- Closes the inside of a prosthetic forearm where the upper arm folds into it, and keeps fingers and dirt off the main board, which lies 51 to 85 mm from the elbow.
- Origin: elbow axis; x across, y to the front, z to the wrist.
- Upper arm at full bend: its axis stands 35° from the forearm's and is offset 6 mm to the back of the upper arm. Radius 36.5 at 29 from the elbow, 39 at 70, 42.5 at 120. A cord guide on it reaches radius 43.8 between 75 and 87, and turns with it, 80° each way. The elbow's metal stop lies 2° past full bend.
- Frame: M2 threads at x = ±30.3, z = 58.5, in faces at y = 2. Its floor lies at y = -23.5, with a pad up to y = -20 across x = ±10 at the elbow end. The lift assist's strap, 1.2 mm thick, runs over the pad near x = 1, y = -16.
- Side arms from x = ±33 outward, to z = 90 at -x and 81 at +x. The forearm's shell slides on afterwards.
- Carries a push switch (6 mm body, 12 mm button) and a 6 mm charging socket. The folded arm mustn't press the button.
- Sweat; 150 a year.

The folded upper arm gives this cover its shape: a trough that follows the socket 2 mm away, with a 1.5 mm wall. A groove in it clears the cord guide as the upper arm turns. Such a shape has undercuts, so at this volume it is printed in PA12 and painted.

The trough clears the arm only up to full bend. With the lock freed and the metal stop 2° past that, the socket would move 97 × 0.035 = 3.4 mm further at the trough's far end, 1.4 more than the gap, and the cord guide 84 × 0.035 = 2.9 mm, 2.1 more than the 0.8 its groove leaves. The shell's rim, 1.5 mm from the socket, would be struck too, so a deeper trough alone wouldn't do. The designer of the brake cap, whose notch forms the stop, is therefore asked to end it 2° earlier, at full bend as given here. The motor's end of travel, set in the elbow's controller, is asked for 2° earlier with it, so the motor bends the arm to 2° short of full bend. The cover is drawn to suit: at that stop the trough keeps its 2 mm and the groove its 0.8. Until both are changed it isn't to be made, as the arm would strike it before the stop.

The switch sits at the bottom of a conical well, which leaves about 5 mm between its button and the folded arm. The charging socket has a boss of its own close by.

Wings 1.5 mm thick close the gaps beside the trough. At the elbow end a 1.4 mm bulkhead, notched for what passes beneath, shields the board. The edge stays 0.4 mm inside the shell, so the shell can slide over it.

Two bosses, 7.4 mm across, stand on the frame. Their M2 screws are sunk below the trough, out of the upper arm's way. Beside the side arms the bosses are cut flat at x = ±32.8. A closed 4.2 mm bore for the screw's head would have only 32.8 - 30.3 - 2.1 = 0.4 mm of wall there, too thin to print soundly, so a slot opens it to that side, from y = 3.5 to 8. The slot is 3 mm wide, which leaves lips 1 mm thick; at the bore's full width they would taper to 0.6. The side arm, 0.2 mm away, covers most of the slot.

The model, in CadQuery:

```python
"""Inner cover. The trough that closes the forearm under the flexed upper arm."""

import math
import cadquery as cq

CLEAR = {2: 2.4, 2.5: 2.9, 3: 3.4, 4: 4.5}
BOND = 0.1


def polar(r, degrees):
    return r * math.cos(math.radians(degrees)), r * math.sin(math.radians(degrees))


def radial(r, degrees, z):
    """A place on a cylinder about Z, facing in from there."""
    return cq.Location(cq.Plane(origin=(*polar(r, degrees), z), normal=(*polar(-1, degrees), 0)))


ELBOW_RANGE = (15, 145)
NECK_OFFSET = 6  # the upper arm's axis lies behind the elbow's
FOREARM_LENGTH = 213
FLEXED = cq.Location((0, 0, 0), (1, 0, 0), ELBOW_RANGE[1] - 180) * cq.Location((0, NECK_OFFSET, 0))  # the socket at full flexion, seen from the forearm
FOREARM_ROWS = [(z, -half, half, -back, front, n) for z, half, back, front, n in (
    (0, 39.5, 32.5, 25, (2.6, 2.6)), (16, 41.3, 36, 27, (2.6, 2.5)), (46, 41.5, 39, 28, (2.5, 2.4)), (80, 40.5, 39.5, 28, (2.2, 2.5)),
    (110, 38.5, 38, 28, (2.1, 2.5)), (145, 34.5, 34, 27.5, (2.1, 2.4)), (170, 30.5, 30, 27, (2, 2.2)), (193, 27, 26.5, 26, (2, 2.1)),
    (FOREARM_LENGTH, 25, 25, 25, (2, 2)))]
SHELL_WALL = 2.2
SCOOP = [(10, -5), (10, 38), (17, 78), (32, 108), (60, 108), (60, -5)]  # side view of the opening for the upper arm
SOCKET_PROFILE = [(36.5, 29), (39, 70), (42.5, 120), (47.5, 170), (51.5, 235)]  # radius, distance from the elbow along the upper arm
RING_TOP = 51
CORD_GUIDE_Z = RING_TOP + 30
ARM_IN = 33
ARM_OUT = 36.6
OUTER_ARM_END = 90
KEEL = -26
FLOOR = -23.5
WALL_TOP = 2
TONGUE_TOP = -20
TROUGH_SCREWS = [(-30.3, 58.5), (30.3, 58.5)]


def rod(place, start, d, length):
    return cq.Workplane(cq.Plane(place)).workplane(offset=start).circle(d / 2).extrude(length)


def cone(place, start, r0, r1, length):
    return cq.Workplane(obj=cq.Solid.makeCone(r0, r1, length, cq.Vector(0, 0, start), cq.Vector(0, 0, 1)).moved(place))


def screw_rods(y, d, length):
    """Rods along Y at the trough's screws."""
    return cq.Workplane("XZ", origin=(0, y, 0)).pushPoints(TROUGH_SCREWS).circle(d / 2).extrude(-length)


def block(x0, x1, y0, y1, z0, z1):
    return (
        cq.Workplane("XY")
        .box(abs(x1 - x0), abs(y1 - y0), abs(z1 - z0), centered=False)
        .translate((min(x0, x1), min(y0, y1), min(z0, z1)))
    )


def section(z, x0, x1, y0, y1, above, below):
    """A link's outline across Z; a fullness of 2 is an ellipse, 4 nearly square."""
    x, half, edges = (x0 + x1) / 2, (x1 - x0) / 2, []
    for high, power in ((y1, above), (y0, below)):
        turns = [k * math.pi / 400 for k in range(401)]
        rise = [abs(math.sin(t)) ** (2 / power) if 0 < k < 400 else 0 for k, t in enumerate(turns)]
        fine = [cq.Vector(x + half * math.copysign(abs(math.cos(t)) ** (2 / power), math.cos(t)), high * r, z) for t, r in zip(turns, rise)]
        run = [0]
        for a, b in zip(fine, fine[1:]):
            run.append(run[-1] + (b - a).Length)
        points = [fine[0]]
        for k in range(1, 12):
            s = run[-1] * k / 12
            i = sum(r <= s for r in run) - 1
            points.append(fine[i] + (fine[i + 1] - fine[i]) * ((s - run[i]) / (run[i + 1] - run[i])))
        points.append(fine[-1])
        ways = [cq.Vector(0, math.copysign(run[-1] / 12, way * high), 0) for way in (1, -1)]
        edges.append(cq.Edge.makeSpline(points, tangents=ways, parameters=list(range(13)), scale=False))
    return cq.Wire.assembleEdges(edges)


def even(rows, count=16):
    """Rows at even steps, on curves through the given ones that never overshoot them."""
    flat = [(*r[:5], *r[5]) for r in rows]
    steps = [b[0] - a[0] for a, b in zip(flat, flat[1:])]
    rates = [[(v - u) / h for u, v in zip(a, b)] for a, b, h in zip(flat, flat[1:], steps)]
    slopes = [rates[0], *([2 * p * q / (p + q) if p * q > 0 else 0 for p, q in zip(a, b)] for a, b in zip(rates, rates[1:])), rates[-1]]
    for i in range(count):
        s, k = i * sum(steps) / (count - 1), 0
        while k < len(steps) - 1 and s > steps[k]:
            s, k = s - steps[k], k + 1
        t, h = s / steps[k], steps[k]
        yield [(1 + 2 * t) * (1 - t) ** 2 * a + t * (1 - t) ** 2 * h * p + t * t * (3 - 2 * t) * b + t * t * (t - 1) * h * q for a, b, p, q in zip(flat[k], flat[k + 1], slopes[k], slopes[k + 1])]


def body(rows, wall):
    """The room inside a smooth solid along Z through the rows, which runs past both ends."""
    last = len(rows) - 1

    def slope(k, i):
        a, b = rows[max(k - 1, 0)], rows[min(k + 1, last)]
        return (b[i] - a[i]) / (b[0] - a[0])

    inner = [
        (r[0] + 0.5 * ((k == last) - (k == 0)), *(r[i] + wall * math.hypot(1, slope(k, i)) * (1 if i % 2 else -1) for i in range(1, 5)), r[5])
        for k, r in enumerate(rows)
    ]
    return cq.Workplane(obj=cq.Solid.makeLoft([section(*r) for r in even(inner)]))


def spun(profile, grow=0.0):
    """A solid about Z whose side is a smooth curve through (radius, z), placed at full flexion."""
    solid = (
        cq.Workplane("XZ")
        .spline([(r + grow, z) for r, z in profile])
        .lineTo(0, profile[-1][1])
        .lineTo(0, profile[0][1])
        .close()
        .revolve(360, (0, 0, 0), (0, 1, 0))
        .rotate((0, 0, 0), (0, 0, 1), 60)
    )
    return cq.Workplane(obj=solid.val().moved(FLEXED))


TROUGH_GAP, TROUGH_WALL, TROUGH_START = 2.0, 1.5, 46.2
SWITCH_PLACE, JACK_PLACE = FLEXED * radial(45.7, -113, 56), FLEXED * radial(42.3, -112, 70)  # the switch lies in a well, 5 clear of the flexed socket


def groove(more):
    """The cord guide sweeps along it."""
    solid = (
        cq.Workplane("XZ")
        .moveTo(30, CORD_GUIDE_Z - 6.8 - more)
        .rect(14.6 + more, 13.8 + 2 * more, centered=False)
        .revolve(130, (0, 0, 0), (0, 1, 0))
        .rotate((0, 0, 0), (0, 0, 1), -90 - 130 / 2)
    )
    return cq.Workplane(obj=solid.val().moved(FLEXED))


part = (
    spun(SOCKET_PROFILE, TROUGH_GAP + TROUGH_WALL)
    .union(screw_rods(WALL_TOP, 7.4, 25))
    .union(groove(1.2))
    .union(cone(SWITCH_PLACE, -2.5, 7, 9.5, 9.5))
    .union(rod(JACK_PLACE, -3, 12, 4))
)

# wings close the opening beside the trough, and a bulkhead shields the main board
scoop = (
    cq.Workplane("YZ", origin=(-40, 0, 0))
    .polyline(SCOOP)
    .close()
    .extrude(80)
    .edges(cq.selectors.NearestToPointSelector((0, 10, 38)))
    .fillet(80)
    .edges(cq.selectors.NearestToPointSelector((0, 17, 78)))
    .fillet(60)
)
bulkhead = (
    block(-23, 23, FLOOR + 0.3, 5, TROUGH_START, TROUGH_START + 1.4)
    .cut(block(-10.4, 10.4, KEEL, TONGUE_TOP + 0.3, 40, 50))
    .cut(block(-2, 3, KEEL, -13.5, 40, 50))
)
part = (
    part.union(scoop.translate((0, -TROUGH_WALL, 0)).cut(scoop))
    .union(bulkhead)
    .intersect(block(-ARM_OUT, ARM_OUT, KEEL, 40, TROUGH_START, 106))
    .cut(spun(SOCKET_PROFILE, TROUGH_GAP))
    .cut(groove(0))
    .cut(cone(SWITCH_PLACE, 0.2, 6.4, 8.4, 8))
    .intersect(body(FOREARM_ROWS, SHELL_WALL + 0.4))
)
for s in (-1, 1):
    part = part.cut(block(s * (ARM_IN - 0.2), s * 40, -20, 8, 40, OUTER_ARM_END + 1))

part = part.cut(screw_rods(WALL_TOP, CLEAR[2], 2)).cut(screw_rods(WALL_TOP + 1.5, 4.2, 30))
for x, z in TROUGH_SCREWS:
    part = part.cut(block(x, math.copysign(ARM_OUT, x), WALL_TOP + 1.5, 8, z - 1.5, z + 1.5))  # open to the side arm, where the wall would be too thin
for place in (SWITCH_PLACE, JACK_PLACE):
    part = part.cut(rod(place, -4, 6 + BOND, 4)).cut(rod(place, -1, 8.6, 4))

result = part
```
